Datum: the front left bottom corner of a sheet-steel base; x right, y back, z up, mm.
- Insulates a mains circuit board from the earthed base, whose floor is at z 1 and left wall at x 1, with an inside bend radius of 1.
- Live screw heads under the board reach down to z 4.3, and a choke to z 3.8. The board's left edge is at x 1.45, from y 120 back at x 3.9; its top is at z 9.6.
- The board's front is a card edge; up to y 4 it carries no more than 12 V. Left of the fan the board runs back to y 171.5, with mains pins down to z 6.6.
- The cover's steel grille stands across the front from y 0 to 1, above z 17, and reaches left to x 1.1.
- On the right, hooks of the cover reach in to x 82.8.
- Six standoffs, 4.2 across, at (76.5, 6), (8, 13), (8, 154.5), (76.5, 154.5), (26, 44.7), (78.3, 68.5).
- A steel catch lies on the left wall from y 125 back, above z 12, and beyond y 172 above z 10.
- A fan begins at y 160.6.
- Up to 400 V; warm air; flame-retardant.
- 500,000 a year.

Only 0.45 mm is free between board edge and wall, so the insulation must be a film. I take flame-retardant polycarbonate, 0.25 thick, which leaves 0.2. It is cut flat with a steel-rule die and folded hot into a tray, then glued in.

The tray covers the floor to y 160, just short of the fan. Left of the fan the board runs on over bare floor, but its mains pins keep 5.6 mm of air to it, and 240 V needs about 2.5. It rises to z 28 on the left wall. On the right it turns up to z 6.5 with its outer face at x 82.5, inside the cover's hooks. The left fold follows the base's bend.

Six holes of 4.6 pass the standoffs with 0.2 all round. From y 124 back, the left side is cut down to z 10.6, so the catch can lie on bare wall while the board's edge stays covered. The first 4 mm of that side are also cut down, to z 6.5, to clear the grille; the board's edge is bare there, but carries only 12 V.

The model, in OpenSCAD:

```openscad
// Liner.

$fn = 96;

W = 86.4;
H = 38.5;
T = 1.0;  // sheet
R = 1.0;  // inside bend radius
B = R + T;  // from an outside face to the end of its bend
LIP_H = 6.5;
LEAF_Y = 146;
LEAF_PAD = 21;
BOARD_T = 1.6;
BOARD_Z = 8;
BOARD_X = 82.5;
DECK = BOARD_Z + BOARD_T;
STANDOFFS = [[76.5, 6], [8, 13], [8, 154.5], [76.5, 154.5], [26, 44.7], [78.3, 68.5]];
LINER_T = 0.25;
LINER_END = 160;

inner = R - LINER_T;

// points of an arc about c, from angle a0 to a1
function arc(c, r, a0, a1, n = $fn / 4) =
    [for (i = [0:n]) let (a = a0 + (a1 - a0) * i / n) c + r * [cos(a), sin(a)]];

module profile() {
    polygon(concat(
        [[T, 28]],
        arc([B, B], R, 180, 270),
        arc([BOARD_X - R, B], R, 270, 360),
        [[BOARD_X, LIP_H], [BOARD_X - LINER_T, LIP_H]],
        arc([BOARD_X - R, B], inner, 360, 270),
        arc([B, B], inner, 270, 180),
        [[T + LINER_T, 28]]
    ));
}

module liner() {
    difference() {
        translate([0, LINER_END, 0])
            rotate([90, 0, 0])
                linear_extrude(LINER_END - 0.3)
                    profile();

        // clears the card edge and the grille
        translate([-W / 2, -4, LIP_H])
            cube([W, 8, H]);

        // clears the latch
        translate([-4, LEAF_Y - (LEAF_PAD + 1), DECK + 1])
            cube([8, 2 * (LEAF_PAD + 1), H]);

        for (p = STANDOFFS)
            translate(p)
                cylinder(h = 2 * B, d = 4.6, center = true);
    }
}

liner();
```
